Design the lower half of the housing for a small camera in a toy rover built on an 8 mm grid. A lid closes it from above, and the datum is the middle of their seam, y to the rear. The lens, 6.4 mm across, looks forward along the seam; its board, 20 mm wide, 12.6 high and 1 thick, stands upright at y = -2, half of it below the seam. The lead leaves at the rear, also in the seam, through a strain relief with a neck 3.4 mm thick and 1.3 long. Two snap pins come up from z = -8, at x = ±8, y = 8: first a collar 5.9 mm across and 0.75 high, then a shank of 4.78 mm; they end 7.9 mm above z = -8, with a 5.2 mm bead 7.35 mm above it. Children handle it; 30,000 a year.

Lens and lead both lie in the seam, so each half takes half of their openings. The parts are laid in from above and nothing is threaded through. The housing is 23.8 mm square, three grid pitches, and this half is 7.9 mm deep with 1.2 mm walls.

The pins set the rear. Each goes through a block 7 mm high that fills a rear corner, and its bead snaps out over the top, 0.9 mm below the seam.

The front corners hold the two screws that pull the lid down. Their heads are sunk from below and seat 1.5 mm under the seam, so a 6 mm screw has 4.5 mm left for the lid.

Pairs of ribs on the side walls leave a 1.1 mm slot for the camera's board, which needs no fastener of its own.

It is moulded in ABS. Two slides form a shallow round dimple in each flank.

The model, in FreeCAD:

```python
"""Camera base. The lower (side -1) or upper (side 1) half of the camera."""

import math
import FreeCAD as App
import Part
from FreeCAD import Vector

PITCH = 8
HALF = PITCH / 2
BEAM_W = 7.4
HOLE, CBORE, CBORE_DEPTH = 4.9, 6.2, 0.8
END_PLAY = 0.1
DRAFT = 0.6
COVE = 0.6
ROOM_R = 0.9
PILOT = 1.6
CLEARANCE = 2.2
HEAD_ROOM = 4.2
TUBE = 6.2
SCREW_SEAT = 1.5
BOX_R = 0.8
SOCKET_DEPTH = 7
CROSS_MARK_DEPTH = 0.2
UNIT_W, UNIT_WALL = 23.8, 1.2
CAMERA_H = 15.8
LENS = 6.4
MODULE_Y = -2
MODULE_T = 1
LEAD_HOLE = 3.4
CAMERA_SOCKETS, CAMERA_SCREWS = [(-8, 8), (8, 8)], [(-8, -8), (8, -8)]
CAMERA_POST = 3.8  # across a screw's post in the lid
X, Y, Z = Vector(1, 0, 0), Vector(0, 1, 0), Vector(0, 0, 1)


def along(origin, z):
    """A place for something round, whose axis points along z."""
    return App.Placement(Vector(*origin), App.Rotation(Z, z))


def lean(height, angle=DRAFT):
    """How far a drafted wall leans over that height."""
    return height * math.tan(math.radians(angle))


def outline(width, length, radius, z):
    """A rectangle about the z axis at that height, with round corners if it has a radius."""
    x, y = width / 2 - radius, length / 2 - radius
    corners = [Vector(x, y, z), Vector(-x, y, z), Vector(-x, -y, z), Vector(x, -y, z)]
    if not radius:
        return Part.makePolygon(corners + corners[:1])
    arcs = [Part.makeCircle(radius, c, Z, 90 * i, 90 * (i + 1)) for i, c in enumerate(corners)]
    edges = []
    for arc, following in zip(arcs, arcs[1:] + arcs[:1]):
        edges += [arc, Part.makeLine(arc.Vertexes[-1].Point, following.Vertexes[0].Point)]
    return Part.Wire(edges)


def drafted(place, width, length, height, radius=0.0):
    """A block that rises from the place and narrows by the draft."""
    d = lean(height)
    root = outline(width, length, radius, 0)
    tip = outline(width - 2 * d, length - 2 * d, radius - d if radius else 0, height)
    return Part.makeLoft([root, tip], True, True).transformed(place.toMatrix())


def tapered(d, root, tip):
    """A round boss or core pin along z, d across at its tip and thicker toward its root."""
    height = abs(tip - root)
    return Part.makeCone(d / 2 + lean(height), d / 2, height, Vector(0, 0, root), Vector(0, 0, tip - root))


def socket_hole(depth=SOCKET_DEPTH + END_PLAY):
    """A drafted pin hole that goes down from a face at z = 0, counterbored on that face only."""
    return tapered(CBORE, END_PLAY, -CBORE_DEPTH).fuse(tapered(HOLE, -CBORE_DEPTH, -depth))


def facing(side, x=0.0, y=0.0, z=0.0):
    """A place at the point that looks up (side 1) or down (side -1)."""
    return App.Placement(Vector(x, y, z), App.Rotation(X, 0 if side > 0 else 180))


def hollow(side, xs, ys, depth):
    """A drafted room whose mouth spans xs and ys at z = 0, and that runs up (side 1) or down (side -1) from there. All its corners are round."""
    room = drafted(facing(side, sum(xs) / 2, sum(ys) / 2), abs(xs[1] - xs[0]), abs(ys[1] - ys[0]), depth, ROOM_R)
    return room.makeFillet(COVE, [e for e in room.Edges if abs(e.CenterOfMass.z - side * depth) < 1e-4])


def screw_way(side, outside, seat=SCREW_SEAT):
    """The counterbore and clearance hole in the shell on that side of a seam at z = 0."""
    head = tapered(HEAD_ROOM, side * (outside + 1), side * seat)
    return head.fuse(Part.makeCylinder(CLEARANCE / 2, seat + 1, Vector(0, 0, side * seat), Vector(0, 0, -side)))


def pilot_hole(mouth, floor, d=PILOT):
    return tapered(d - lean(abs(floor - mouth)), mouth, floor)


CAMERA_MOUTHS = [along((x, y, -CAMERA_H / 2), -Z) for x, y in CAMERA_SOCKETS]


def camera_openings():
    """The seats of lens and lead, half in each shell."""
    return [Part.makeCylinder(d / 2, 4 * UNIT_WALL, Vector(0, s * UNIT_W / 2 - 2 * UNIT_WALL, 0), Y) for s, d in ((-1, LENS + END_PLAY), (1, LEAD_HOLE))]


def camera_dimples():
    return [tapered(HOLE, 1, -CROSS_MARK_DEPTH).transformed(along((s * UNIT_W / 2, 0, -HALF), X * s).toMatrix()) for s in (-1, 1)]


side = -1

deep, wall = CAMERA_H / 2 - UNIT_WALL, UNIT_W / 2 - UNIT_WALL
# the screws' posts fill the front corners, and in the lower half the pins' sockets fill the rear ones
post, socket = CAMERA_SCREWS[1][0] - (CAMERA_POST if side > 0 else TUBE) / 2 + lean(deep), CAMERA_SOCKETS[1][0] - BEAM_W / 2 + lean(deep)
rooms = [(post, (-wall, 0), deep), (wall, (-post, wall if side > 0 else socket), deep)]
if side < 0:
    rooms += [(socket, (-post, wall), deep), (wall, (-post, wall), CAMERA_H / 2 - SOCKET_DEPTH)]

part = drafted(facing(side), UNIT_W, UNIT_W, CAMERA_H / 2, BOX_R)
for half, ys, depth in rooms:
    part = part.cut(hollow(side, (-half, half), ys, depth)).removeSplitter()
for s in (-1, 1):
    for way in (-1, 1):  # the slot that takes the module's board
        place = facing(-side, s * (UNIT_W / 2 - 2), MODULE_Y + way * (MODULE_T / 2 + END_PLAY / 2 + UNIT_WALL / 2), side * deep)
        part = part.fuse(drafted(place, 3, UNIT_WALL, deep - 1)).removeSplitter()

holes = []
for x, y in CAMERA_SCREWS:
    way = pilot_hole(-END_PLAY, deep - 0.6) if side > 0 else screw_way(-1, CAMERA_H / 2)
    holes.append(way.translated(Vector(x, y, 0)))
if side < 0:
    holes += [socket_hole().transformed(mouth.toMatrix()) for mouth in CAMERA_MOUTHS]
    holes += camera_dimples()
holes += camera_openings()
for hole in holes:
    part = part.cut(hole)

result = part.removeSplitter()
Part.show(result)
```
